- Closes a service opening in the end wall of a machine's cast base, and carries a battery box on its inner face.
- Opening: 100 x 56 mm with 10 mm corners, in a flat machined face. Datum: its centre.
- Wall threads: four M5 on 120 x 58 mm.
- Battery box: 60 x 19 x 17 mm, about 30 g with its cell, held by two M3 fixings 72 mm apart on the long centreline. These may not stand proud outside.
- It comes off once a year to change the cell.
- Press shop with oil mist and dust.
- 300 a year.

There is hardly any load, so a flat laser-cut plate of 2 mm DC01 is enough, tumbled and painted against the oil mist. It needs no tool.

At 140 x 78 mm it laps the opening by 20 mm at the ends and 11 mm above and below. The four 5.5 mm holes sit 10 mm from the edges, outside the opening's corners. The corners are rounded to 7 mm.

Two 3 mm holes, 72 mm apart, take flush press-in studs for the battery box. Nothing of them stands proud outside, and the box comes away with the cover, where the cell is easy to reach. The studs go in before painting.

The part in OpenSCAD (millimetres):

```openscad
// Side cover.

$fn = 96;

SIDE_COVER = [140, 78, 2];
SIDE_SCREWS = [120, 58];
BATTERY_STUDS = 72;
COVER_R = 7;
SCREW_CLEARANCE = 5.5;  // M5
STUD_D = 3;
eps = 0.01;


module drill(d, depth) {
    translate([0, 0, -eps])
        cylinder(d = d, h = depth + 2 * eps);
}


// A plate centred on the origin, its upright edges rounded by r.
module block(size, r) {
    linear_extrude(size[2])
        offset(r = r)
            square([size[0] - 2 * r, size[1] - 2 * r], center = true);
}


difference() {
    block(SIDE_COVER, COVER_R);

    // screws
    for (i = [-1, 1], j = [-1, 1])
        translate([i * SIDE_SCREWS[0] / 2, j * SIDE_SCREWS[1] / 2, 0])
            drill(SCREW_CLEARANCE, SIDE_COVER[2]);

    // flush clinch studs carry the encoders' battery on its inside
    for (i = [-1, 1])
        translate([i * BATTERY_STUDS / 2, 0, 0])
            drill(STUD_D, SIDE_COVER[2]);
}
```
